This beam spans an engraver's two columns, carries the head and houses its X drive. Datum: middle of the lower front edge; x right, y back, z up.

Pads under both ends (x 182 to 320, 95 deep) take M5 screws at x ±191 and ±313, y 6 and 89, and 4 mm dowels at x ±216, y 89. Two 15 mm rails, 394 and 454 long, start at x −227 on the front, centred at z 8 and 82, with M4 screws every 60. The ball screw runs inside at y 41.5, z 52.5. Its 60 mm square drive block (x −250 to −200) hangs from above; a 16 mm bearing block at x 198 takes one M8 from the front. The nut's 29 mm stem leaves below at y 67 and sweeps x ±175. A coolant holder hangs behind on M5 at x ±14, z 73; head cables leave through the top. A home sensor, 32 x 12 and 6.5 high, lies on the left pad at y 76.5; its face, at x −177.5, looks right at the stem, and its screw is at x −202. The cable chain's bracket stands on top on M4 at x −165, y 4.5 and 37.5; an earth strap takes M4 behind at x −267, z 12. End covers take M3 at y 6 and 89, z 19 and 71.

Load: 100 N, 159 ahead of the face and 187 below the datum. 100 a year.

A long piece with the same section throughout, holding a drive inside, suits an extruded box. A hundred a year needs only 64 m, so the die is a real cost, but it saves building a box from plates and truing it.

The section is 90 high and 95 deep. The front wall is 12 mm, for the rails' threads. The underside has a 33 mm slot for the 29 mm stem, and a 50 x 10 floor in front of it backs the lower rail. The slot weakens the beam in torsion. At the back, two 12 x 24 ribs take screws, with a 4 mm wall between them.

The length is 644. Both rail beds are milled 1 mm deep in one clamping; the upper has the shoulder that locates its rail. The seats for the drive and bearing blocks are milled from below, through the floor, and 0.5 mm into the front wall and ceiling. Holes in the top let a key down to the coupling.

The model, in CadQuery:

```python
"""Bridge beam."""

import cadquery as cq

PITCH = {3: 0.5, 4: 0.7, 5: 0.8, 6: 1, 8: 1.25}
CLEARANCE = {3: 3.4, 4: 4.5, 5: 5.5, 6: 6.6, 8: 9}
DOWEL_PRESS = 3.97
DOWEL_DEPTH = 7.5
PROFILE_W, PROFILE_T = 90, 22
RAIL_W = 15
RAIL_PITCH = 60
SEAT_DEPTH, SEAT_ROOM = 1, 1  # a seat is this much wider than what stands on it
DRIVE_W = 60
DRIVE_L = 52
DRIVE_PLATE_T = 10
DRIVE_PILOT = 2
PLATE_OUT = DRIVE_PLATE_T - DRIVE_PILOT
HUB_L = 9.5
SPIDER_L = 6
HUB_Z = 24.5
HUB_SCREW = (8, -3.5)
FLOATING_T = 16
END_ROOM, OVERRUN = 15, 1  # the room beside a nut housing at each end of the travel, and the way from there to the stop
BUFFER_L = END_ROOM - OVERRUN
SENSOR_W = 12
SENSOR_HOLE = 24.5
SENSOR_GAP = 1.5
BASE_X = 148
BASE_SIDE = BASE_X + PROFILE_W / 2
SIDE_T = 12
BRIDGE_Y, COLUMN_Z, COLUMN_L = 415, 20, 292
COLUMN_X = BASE_SIDE + SIDE_T + PROFILE_T / 2
PAD_T = 10
PAD_SCREWS_X = (191, 313)
PAD_Z = COLUMN_Z + COLUMN_L
BEAM_L = 644
BEAM_H = 90
BEAM_D = 95
BEAM_FRONT, BEAM_TOP_WALL, BEAM_BACK, BEAM_RIB, FLOOR_W, FLOOR_T = 12, 8, 4, 24, 50, 10
BEAM_Z = PAD_Z + PAD_T
HOUSING_W = 80
HOUSING_X = -(COLUMN_X + PROFILE_T / 2 + HOUSING_W / 2)
X_TRAVEL = 320
X_RAILS_APART = 74
X_UPPER_L = 454
X_LOWER_L = 394
X_SEAT_DEPTH = 0.5  # milled out of the beam's front wall and ceiling for the screw's two bearing blocks
X_SCREW_Y = BRIDGE_Y + BEAM_FRONT - X_SEAT_DEPTH + DRIVE_W / 2
X_HOUSING_T = 30
X_NUT_X = 15
X_DRIVE_X = -X_TRAVEL / 2 + X_NUT_X - X_HOUSING_T - END_ROOM - PLATE_OUT
X_FLOATING_X = X_TRAVEL / 2 + X_NUT_X + END_ROOM + FLOATING_T / 2
CHAIN_Y = 436
CHAIN_FIXED_X = -165
ANCHOR_HOLES = 33
HOLDER_SCREWS_X = 14
HOLDER_SCREWS_Z = 395

# for each way a face looks: its workplane, and the sign of the way into the part along that plane's normal
FACES = {"+X": ("YZ", -1), "-X": ("YZ", 1), "+Y": ("XZ", 1), "-Y": ("XZ", -1), "+Z": ("XY", -1), "-Z": ("XY", 1)}


class Holes:
    """Like holes in one face: the way that face looks ("+Z"), its level, the spots in the two other coordinates, and the depth.
    kind: tapped (blind), threaded (through) or clear for a screw of that size; dowel (reamed, blind) to that diameter."""

    def __init__(self, kind, size, face, level, spots, depth):
        self.kind, self.size, self.face = kind, size, face
        self.level, self.spots, self.depth = level, spots, depth

    def bores(self, diameter, depth):
        plane, inward = FACES[self.face]
        origin = tuple(self.level if axis == self.face[1] else 0 for axis in "XYZ")
        return cq.Workplane(plane, origin=origin).pushPoints(self.spots).circle(diameter / 2).extrude(inward * depth)

    def drilled_depth(self):
        return self.depth + 2 * PITCH[self.size]


def drill(body, table):
    """Cuts a table of holes into the body."""
    for row in table.values():
        body = body.cut(row.bores(CLEARANCE[row.size] if row.kind == "clear" else row.size, row.depth))
        if row.kind == "tapped":
            body = body.cut(row.bores(row.size - PITCH[row.size], row.drilled_depth()))
    return body


def grid(across, along):
    return [(u, v) for u in across for v in along]


def pair(half, about=0):
    return (about - half, about + half)


def box_corners(u0, u1, v0, v1, radius):
    return [(u0, v0, radius), (u1, v0, radius), (u1, v1, radius), (u0, v1, radius)]


def outline(corners):
    """A sketch from corners (u, v, radius), given anticlockwise."""
    points = [corner[:2] for corner in corners]
    sketch = cq.Sketch().polygon(points + points[:1])
    for u, v, radius in corners:
        if radius:
            sketch = sketch.reset().vertices(cq.selectors.NearestToPointSelector((u, v, 0))).fillet(radius)
    return sketch.reset()


def rail_holes(length):
    count = int((length - RAIL_W) // RAIL_PITCH) + 1
    return [(length - (count - 1) * RAIL_PITCH) / 2 + k * RAIL_PITCH for k in range(count)]


def seat_sides(middle, width, shoulder=0):
    """The two sides of a guide's seat; shoulder is -1 or 1 for the side that locates, and 0 where the guide floats."""
    return pair((width + SEAT_ROOM) / 2, middle - shoulder * SEAT_ROOM / 2)


BEAM_FEET_Y = pair(BEAM_D / 2 - BEAM_FRONT / 2, BEAM_D / 2)
X_SENSOR_X, LEADS_Y = X_DRIVE_X + PLATE_OUT + BUFFER_L - SENSOR_GAP, 76.5  # the X sensor and the head's leads lie behind the X drive
BEAM_INSIDE, RIB_Y, BACK_Y = BEAM_H - BEAM_TOP_WALL, BEAM_D - BEAM_FRONT, BEAM_D - BEAM_BACK
BEAM = [(0, 0, 1), (FLOOR_W, 0, 1), (FLOOR_W, FLOOR_T, 1), (BEAM_FRONT, FLOOR_T, 4), (BEAM_FRONT, BEAM_INSIDE, 1), (RIB_Y, BEAM_INSIDE, 1), (RIB_Y, BEAM_H - BEAM_RIB, 2),
        (BACK_Y, BEAM_H - BEAM_RIB, 2), (BACK_Y, BEAM_RIB, 2), (RIB_Y, BEAM_RIB, 2), (RIB_Y, 0, 1), (BEAM_D, 0, 1), (BEAM_D, BEAM_H, 1), (0, BEAM_H, 1)]
X_RAIL_Z, BED_RUN_OUT = pair(X_RAILS_APART / 2, BEAM_H / 2), 6
X_BEDS = [box_corners(-X_UPPER_L / 2 - BED_RUN_OUT, length - X_UPPER_L / 2 + BED_RUN_OUT, *sides, BED_RUN_OUT) for length, sides in (  # open at the beam's edges; the upper rail is the master
    (X_LOWER_L, (-BED_RUN_OUT, seat_sides(X_RAIL_Z[0], RAIL_W)[1])), (X_UPPER_L, (seat_sides(X_RAIL_Z[1], RAIL_W, -1)[0], BEAM_H + BED_RUN_OUT)))]
X_SEAT_R = 8.5
X_SEATS = [box_corners(x0 - X_SEAT_R, x1 + X_SEAT_R, BEAM_FRONT - X_SEAT_DEPTH, RIB_Y - 2, X_SEAT_R)  # milled from below, through the floor
           for x0, x1 in ((X_DRIVE_X - DRIVE_L, X_DRIVE_X - DRIVE_PILOT), pair(FLOATING_T / 2, X_FLOATING_X))]
SENSOR_FREE_SIDE, SENSOR_FREE_AHEAD, SENSOR_FREE_R = 7, 12, 7.5  # beside and ahead of the X sensor's face the lower rib is cut back, so that it sees only the nut housing
SENSOR_RELIEF = box_corners(X_SENSOR_X - SENSOR_FREE_R, X_SENSOR_X + SENSOR_FREE_AHEAD + SENSOR_FREE_R, LEADS_Y - SENSOR_W / 2, LEADS_Y + SENSOR_W / 2 + SENSOR_FREE_SIDE, SENSOR_FREE_R)
SENSOR_RELIEF_DEPTH = BEAM_RIB + 2
EARTH_Z = 12
DRIVE_MOUNT_X, DRIVE_MOUNT_Z, END_SCREWS_Z = 23, (20, 32), 26
CABLE_SLOT = box_corners(-266, -229, *pair(5.5, LEADS_Y), 5)
KEY_HOLES = [(-HUB_SCREW[0], HUB_Z + HUB_L / 2), (HUB_SCREW[0], HUB_Z + 1.5 * HUB_L + SPIDER_L)]  # in the drive block, over the coupling's two screws
BEAM_HOLES = {
    "rails": Holes("tapped", 4, "-Y", SEAT_DEPTH, [(x - X_UPPER_L / 2, z) for length, z in zip((X_LOWER_L, X_UPPER_L), X_RAIL_Z) for x in rail_holes(length)], 7.5),
    "floating block": Holes("clear", 8, "-Y", 0, [(X_FLOATING_X, BEAM_H / 2)], BEAM_FRONT),
    "drive": Holes("clear", 5, "+Z", BEAM_H, grid([X_DRIVE_X - z for z in DRIVE_MOUNT_Z], pair(DRIVE_MOUNT_X, X_SCREW_Y - BRIDGE_Y)), BEAM_TOP_WALL),
    "anchor": Holes("threaded", 4, "+Z", BEAM_H, [(CHAIN_FIXED_X, CHAIN_Y + ANCHOR_HOLES / 2 - BRIDGE_Y)], BEAM_TOP_WALL),
    "anchor front": Holes("tapped", 4, "+Z", BEAM_H, [(CHAIN_FIXED_X, CHAIN_Y - ANCHOR_HOLES / 2 - BRIDGE_Y)], 7),
    "blanking screw": Holes("threaded", 5, "+Z", BEAM_H, [(-272, 35)], BEAM_TOP_WALL),
    "key": Holes("threaded", 5, "+Z", BEAM_H, [(X_DRIVE_X - z, X_SCREW_Y - BRIDGE_Y - x) for x, z in KEY_HOLES] + [(X_SENSOR_X - SENSOR_HOLE, LEADS_Y)], BEAM_TOP_WALL),  # over the coupling's and the sensor's screws; blanked
    "dowels": Holes("dowel", DOWEL_PRESS, "-Z", 0, grid(pair(COLUMN_X), BEAM_FEET_Y[1:]), DOWEL_DEPTH),
    "earth": Holes("threaded", 4, "+Y", BEAM_D, [(HOUSING_X, EARTH_Z)], BEAM_FRONT),
    "pads": Holes("tapped", 5, "-Z", 0, grid([side * x for side in (-1, 1) for x in PAD_SCREWS_X], BEAM_FEET_Y), 12.5),
    "holder": Holes("threaded", 5, "+Y", BEAM_D, grid(pair(HOLDER_SCREWS_X), [HOLDER_SCREWS_Z - BEAM_Z]), BEAM_FRONT),
    "right end": Holes("tapped", 3, "+X", BEAM_L / 2, grid(BEAM_FEET_Y, pair(END_SCREWS_Z, BEAM_H / 2)), 8),
    "left end": Holes("tapped", 3, "-X", -BEAM_L / 2, grid(BEAM_FEET_Y, pair(END_SCREWS_Z, BEAM_H / 2)), 8),
}

part = cq.Workplane("YZ", origin=(-BEAM_L / 2, 0, 0)).placeSketch(outline(BEAM)).extrude(BEAM_L)
for bed in X_BEDS:
    part = part.cut(cq.Workplane("XZ").placeSketch(outline(bed)).extrude(-SEAT_DEPTH))
for seat in X_SEATS:
    part = part.cut(cq.Workplane("XY").placeSketch(outline(seat)).extrude(BEAM_INSIDE + X_SEAT_DEPTH))
part = part.cut(cq.Workplane("XY").placeSketch(outline(SENSOR_RELIEF)).extrude(SENSOR_RELIEF_DEPTH))
part = part.cut(cq.Workplane("XY", origin=(0, 0, BEAM_H)).placeSketch(outline(CABLE_SLOT)).extrude(-BEAM_TOP_WALL))

result = drill(part, BEAM_HOLES)
```
